A plastic cover and a 260 g voice unit have to be fixed to a sloping console that is itself only 3 mm ABS, and this part joins all three. From the console's centreline and foot, the console has four screw holes 70 mm either side, 29 and 105 mm up, with M5 screws coming from inside; the voice unit needs two M5 screws 58 mm either side, 65 mm up; and the cover, 198 mm wide inside at the console and closing by 3° a side, is held by M5 screws through its sides, 30 and 105 mm up and 26 mm out. Somebody may lean on the cover with 300 N; 200 a year.

Nuts could not be held once the cover is on, so the bracket carries all ten M5 threads. That calls for thick sheet: 6 mm of 5052 aluminium gives 1.2 diameters of thread, and this alloy folds without cracking at the 8 mm inside radius used.

The shape is a shallow U, laser cut, folded twice and tapped. Its legs lean in by 3° to lie flat against the cover's inner faces, so tightening the screws does not pull the plastic out of shape. One spot needs more: the cover's sloping upper end, whose inner face is 129 mm up at the height of the legs' tips, meets the sides in a 13 mm inside radius, and a square upper corner on each leg would run 0.4 mm into it. Both corners are therefore cut off by 10 mm at 45°, which ends the legs 1.4 mm short of the radius.

The legs are 48 mm high, and the bracket covers 16 to 118 mm up the slope, which leaves 13 mm beyond the outermost hole centres. If one leg takes the whole 300 N at its screws, it bends with 300 × 26/612 = 13 MPa.

The part in CadQuery (millimetres):

```python
"""Housing bracket. On the console's slope; its legs lie against the housing's sides."""

import math
import cadquery as cq

SIDES = (-1, 1)
BEND_R = 8  # inside radius
HOOD_WALL = 3
HOOD_DRAFT = 3
HOUSING_HALF = 102
HOUSING_SCREWS = [(30, 26), (105, 26)]
SEAT_T, SEAT_UP, SEAT_H, SEAT_HOLES = 6, (16, 118), 48, (140, 76)  # the housing's bracket
UNIT_EAR = 8
VOICE_UNIT = ((0, 65), (100, 56, 40))  # centre on its plate, and width, height and depth


def grid_of(size, centre=(0, 0)):
    return [(centre[0] + a * size[0] / 2, centre[1] + b * size[1] / 2) for a in SIDES for b in SIDES]


def unit_holes(unit):
    (x, y), (width, _, _) = unit
    return [(x + s * (width / 2 + UNIT_EAR), y) for s in SIDES]


SEAT_SCREWS = grid_of(SEAT_HOLES, (0, sum(SEAT_UP) / 2))

angle = math.radians(HOOD_DRAFT)
draft = math.tan(angle)


def housing_side(s, up, out):
    return cq.Plane(origin=(s * (HOUSING_HALF - out * draft), up, out), xDir=(0, 1, 0), normal=(s, 0, draft))


# The right half of the section, from the bottom's outer corner round to its inner corner
half = HOUSING_HALF - HOOD_WALL / math.cos(angle)
top_x = HOUSING_HALF - SEAT_H * draft - HOOD_WALL * math.cos(angle)
top_z = SEAT_H - HOOD_WALL * math.sin(angle)
right = [
    (half, 0),
    (top_x, top_z),
    (top_x - SEAT_T * math.cos(angle), top_z - SEAT_T * math.sin(angle)),
    (half - SEAT_T * draft - SEAT_T / math.cos(angle), SEAT_T),
]
left = [(-x, z) for x, z in reversed(right)]

bracket = (
    cq.Workplane("XZ", origin=(0, SEAT_UP[1], 0))
    .polyline(right + left)
    .close()
    .extrude(SEAT_UP[1] - SEAT_UP[0])
)
# The bends, inside and outside
bracket = bracket.edges("|Y").filter(lambda e: abs(e.Center().z - SEAT_T) < 0.01).fillet(BEND_R)
bracket = bracket.edges("|Y and <Z").fillet(BEND_R + SEAT_T)
# the legs' upper corners clear the radius inside the housing
bracket = bracket.faces(">Y").edges(">Z").chamfer(10)

bracket = bracket.cut(
    cq.Workplane("XY").pushPoints(SEAT_SCREWS + unit_holes(VOICE_UNIT)).circle(5 / 2).extrude(SEAT_T)
)
for s in SIDES:
    for up, out in HOUSING_SCREWS:
        bracket = bracket.cut(
            cq.Workplane(housing_side(s, up, out)).circle(5 / 2).extrude(-(HOOD_WALL + SEAT_T + 1))
        )

result = bracket
```
